- Closes the left side of a robot's control cabinet against dust; opened with a key for service. 150 a year, one each.
- Datum: the cabinet's outer wall; y from the front edge of the machine's base (the bumper stands ahead of it), z from the floor.
- Opening corners (y, z): (82, 189), (642, 189), (642, 1126), (322, 1126), (82, 886).
- A frame behind the opening carries foam whose face lies 14 mm inside the datum.
- Two hinges at the rear edge, pins at y = 640.5. M4 screws at y = 625.5, z = 286, 322, 917 and 953.
- Two 22 mm cam locks near the front edge, at y = 138, z = 284 and 731.
- A filter vent, 150 mm square, that lies on the door's outer face, with louvres 120 mm wide, centred at (262, 348); M4 screws 68 mm each way from centre.
- Four 12 mm blanking plugs at (589, 1068), (379, 1068), (373, 250), (163, 248).

A flat sheet this size would bow between its two locks and leave the foam loose. So the door is a shallow tray: 2 mm DC01, laser-cut, with all five edges bent in. The flanges stiffen it, and their edges do the sealing.

They are 15 mm deep, so they press 1 mm into foam that starts at 14 mm. The outline follows the opening with a 3 mm gap, including the 45° edge, which makes it 554 mm wide and 931 mm high. The flanges stop short at each corner, so the bends do not run into one another.

Left open, the five corners would let dust past the foam: each has an opening 5 to 6 mm wide between the flanges, and 12 mm deep from the sheet to the foam. So a strip of 2 mm sheet, 15 mm long and as wide as the opening, is welded across each corner, from the door's face to the flanges' edges. Beside each strip the bend reliefs leave notches up to 2 mm wide in the door's face; these are filled with weld. Before the door is coated, all of it is dressed level with the face, the flanges and their edges, which leaves the strips at least 1.4 mm thick. At the door's face each strip would stand out beyond the rounded bends, so its outer edge gets a 1 mm bevel there.

The vent's opening is 120 mm square, with four 4.5 mm holes round it. The locks get 22.3 mm holes, the hinges 4.5 mm and the blanking plugs 12 mm. The door is powder coated.

CAD program (CadQuery, mm):

```python
"""Door. x is the brief's y, and y its z; z runs inward from the cabinet's outer wall."""

import math
import cadquery as cq

CLEAR = {3: 3.4, 4: 4.5, 5: 5.5, 6: 6.6, 8: 9, 10: 11, 12: 13.5}
EDGE_BREAK = 0.3  # on cut edges that a hand meets; plates and panels too big to tumble are brushed at the bench
SHEET = 2
DOOR = [(85, 192), (639, 192), (639, 1123), (323, 1123), (85, 885)]
DOOR_DEEP = 15
RELIEF = 2  # each bend stops so far short of the flat's corner
STRIP_BEVEL = 1
HINGE_Y = 640.5
HINGE_ZS = (304, 935)
HINGE_HOLE_Y = 15
HINGE_HOLE_Z = 18
LOCKS = [(138, 284), (138, 731)]
DOOR_PLUGS = {"Red plug": [(589, 1068), (373, 250)], "Black plug": [(379, 1068), (163, 248)]}
PLUG_HOLE = 12
VENT_CUT = 120
VENT_SCREW = 68
VENT_AT = (262, 348)
CONTROL_D = 22
SETBACK = 2 * SHEET  # from a bend's outside corner to where the flat ends


def inset(points, by):
    """A convex, counter-clockwise outline with its sides moved inward."""
    sides = []
    for a, b in zip(points, points[1:] + points[:1]):
        length = math.dist(a, b)
        nx, ny = (a[1] - b[1]) / length, (b[0] - a[0]) / length
        sides.append((nx, ny, nx * a[0] + ny * a[1] + by))
    return [((c * e - b * f) / (a * e - b * d), (a * f - c * d) / (a * e - b * d)) for (a, b, c), (d, e, f) in zip(sides[-1:] + sides, sides)]


def shortened(a, b, by):
    step = by / math.dist(a, b)
    return [(p[0] + (q[0] - p[0]) * step, p[1] + (q[1] - p[1]) * step) for p, q in ((a, b), (b, a))]


def flange(a, b):
    """The bend and the leg along the edge a-b of the flat, folded up."""
    dx, dy = b[0] - a[0], b[1] - a[1]
    s = math.sqrt(0.5)
    section = cq.Plane(origin=(b[0], b[1], 0), xDir=(dy, -dx, 0), normal=(-dx, -dy, 0))
    return (
        cq.Workplane(section)
        .moveTo(0, 0)
        .threePointArc((SETBACK * s, SETBACK * (1 - s)), (SETBACK, SETBACK))
        .lineTo(SETBACK, DOOR_DEEP)
        .lineTo(SETBACK - SHEET, DOOR_DEEP)
        .lineTo(SETBACK - SHEET, SETBACK)
        .threePointArc(((SETBACK - SHEET) * s, SETBACK - (SETBACK - SHEET) * s), (0, SHEET))
        .close()
        .extrude(math.dist(a, b))
    )


def flange_ends(a, b, c, out):
    """Where the two flanges beside the flat's corner b end, out from their bend lines; a and c are the corners before and after it."""
    ends = []
    for far, way in ((a, 1), (c, -1)):
        x, y = shortened(b, far, RELIEF)[0]
        ends.append((x - way * out * (y - b[1]) / RELIEF, y + way * out * (x - b[0]) / RELIEF))
    return ends


def is_cut_edge(edge):
    """The vent opening's rims, and the free edges of the flanges; never the bend reliefs."""
    c = edge.Center()
    at_vent = max(abs(c.x - VENT_AT[0]), abs(c.y - VENT_AT[1])) < VENT_CUT / 2 + 1
    return edge.Length() > 2 * SHEET and (at_vent or c.z > DOOR_DEEP / 2)


HINGE_SCREWS = [(HINGE_Y - HINGE_HOLE_Y, z + u * HINGE_HOLE_Z) for z in HINGE_ZS for u in (-1, 1)]
VENT_SCREWS = [(VENT_AT[0] + u * VENT_SCREW, VENT_AT[1] + v * VENT_SCREW) for u in (-1, 1) for v in (-1, 1)]

flat = inset(DOOR, SETBACK)
door = (
    cq.Workplane("XY")
    .polyline(flat)
    .close()
    .extrude(SHEET)
    .pushPoints(HINGE_SCREWS + VENT_SCREWS)
    .circle(CLEAR[4] / 2)
    .cutBlind(SHEET)
    .pushPoints(LOCKS)
    .circle((CONTROL_D + 0.3) / 2)
    .cutBlind(SHEET)
    .pushPoints(sum(DOOR_PLUGS.values(), []))
    .circle(PLUG_HOLE / 2)
    .cutBlind(SHEET)
)
vent_opening = (
    cq.Workplane("XY")
    .box(VENT_CUT, VENT_CUT, SHEET, centered=(True, True, False))
    .edges("|Z")
    .fillet(3)
    .translate((VENT_AT[0], VENT_AT[1], 0))
)
door = door.cut(vent_opening)

for a, b in zip(flat, flat[1:] + flat[:1]):
    door = door.union(flange(*shortened(a, b, RELIEF)))

door = door.edges().filter(is_cut_edge).chamfer(EDGE_BREAK)

# a strip across each corner's opening, and the weld that fills the notches beside it
for a, b, c in zip(flat[-1:] + flat, flat, flat[1:] + flat[:1]):
    outer, inner, root = [flange_ends(a, b, c, out) for out in (SETBACK, SETBACK - SHEET, 0)]
    strip = cq.Workplane("XY").polyline(outer + inner[::-1]).close().extrude(DOOR_DEEP)
    weld = cq.Workplane("XY").polyline(outer + root[::-1]).close().extrude(SHEET)
    corner = strip.union(weld)
    for end, size in (("<Z", STRIP_BEVEL), (">Z", EDGE_BREAK)):
        corner = corner.edges(end).sort(lambda e: e.Length())[-1].chamfer(size)
    door = door.union(corner)

result = door
```
